In a pipe camera's distance counter, a measuring wheel turns a small magnet in front of a sensor. This shaft joins the two.

- Datum: the wheel's middle. Distances run toward the sensor.
- Wheel: 6 mm bore, hub from -13 to 5 mm, with an M3 set screw at -9 mm.
- Bearings: two, 6 x 13 x 5 mm, at 5 to 10 mm and 23 to 28 mm. Their inner rings are 8.2 mm across.
- Magnet: a disc of 6 x 2 mm, magnetised across its diameter. It must be centred on the axis, 3 to 4 mm from the sensor's board at 35.5 mm.
- The chamber round the magnet is 14 mm across.
- Load: up to 50 N on the wheel's rim, at 300 rpm.
- The shaft may not move endways.
- 500 a year.

A plain pin with a head does everything. It is 5.99 mm thick, a sliding fit in bearings and wheel, and runs from the wheel's outer end at -13 mm to the far bearing at 28 mm.

There it has a head, 8 mm across and 4 mm long. The head stops on the 8.2 mm inner ring without touching the shield. The wheel is pushed up to the near bearing and locked by its set screw, so head and wheel hold the shaft endways without a clip.

The magnet is glued in a pocket of 6.1 x 2 mm in the head. Its face lies at 32 mm, 3.5 mm from the board.

I use 303, which turns well and is hardly magnetic. A magnetic steel would draw the field away from the sensor. The wheel overhangs by 7.5 mm, so 50 N bends the shaft with only 18 MPa.

CAD program (build123d, mm):

```python
"""Wheel shaft."""

import math
from build123d import *

COUNTER_HALF = 18
WHEEL_HUB_END = 13
WHEEL_BEARING = (6, 13, 5)  # 686-2RS, stainless
ENCODER_SEAT_END = 10
MAGNET_T = 2
WHEEL_SHAFT_HEAD = 4


def broken(profile):
    """An outline of (r, z) or (r, z, chamfer) corners, with its chamfers drawn."""
    out = []
    for before, corner, after in zip(profile[-1:] + profile[:-1], profile, profile[1:] + profile[:1]):
        if len(corner) == 2:
            out.append(corner)
            continue
        for other in (before, after):
            share = corner[2] / math.dist(corner[:2], other[:2])
            out.append(tuple(corner[i] + (other[i] - corner[i]) * share for i in (0, 1)))
    return out


WHEEL_SHAFT_D, WHEEL_SHAFT_END = WHEEL_BEARING[0] - 0.01, COUNTER_HALF + ENCODER_SEAT_END
WHEEL_SHAFT_PROFILE = [(0, -WHEEL_HUB_END), (WHEEL_SHAFT_D / 2, -WHEEL_HUB_END, 0.4), (WHEEL_SHAFT_D / 2, WHEEL_SHAFT_END), (4, WHEEL_SHAFT_END), (4, WHEEL_SHAFT_END + WHEEL_SHAFT_HEAD),
                       (3.05, WHEEL_SHAFT_END + WHEEL_SHAFT_HEAD), (3.05, WHEEL_SHAFT_END + WHEEL_SHAFT_HEAD - MAGNET_T), (0, WHEEL_SHAFT_END + WHEEL_SHAFT_HEAD - MAGNET_T)]
profile = WHEEL_SHAFT_PROFILE

with BuildPart() as piece:
    with BuildSketch(Plane.XZ):
        Polygon(*broken(profile), align=None)
    revolve(axis=Axis.Z)

result = piece.part
```
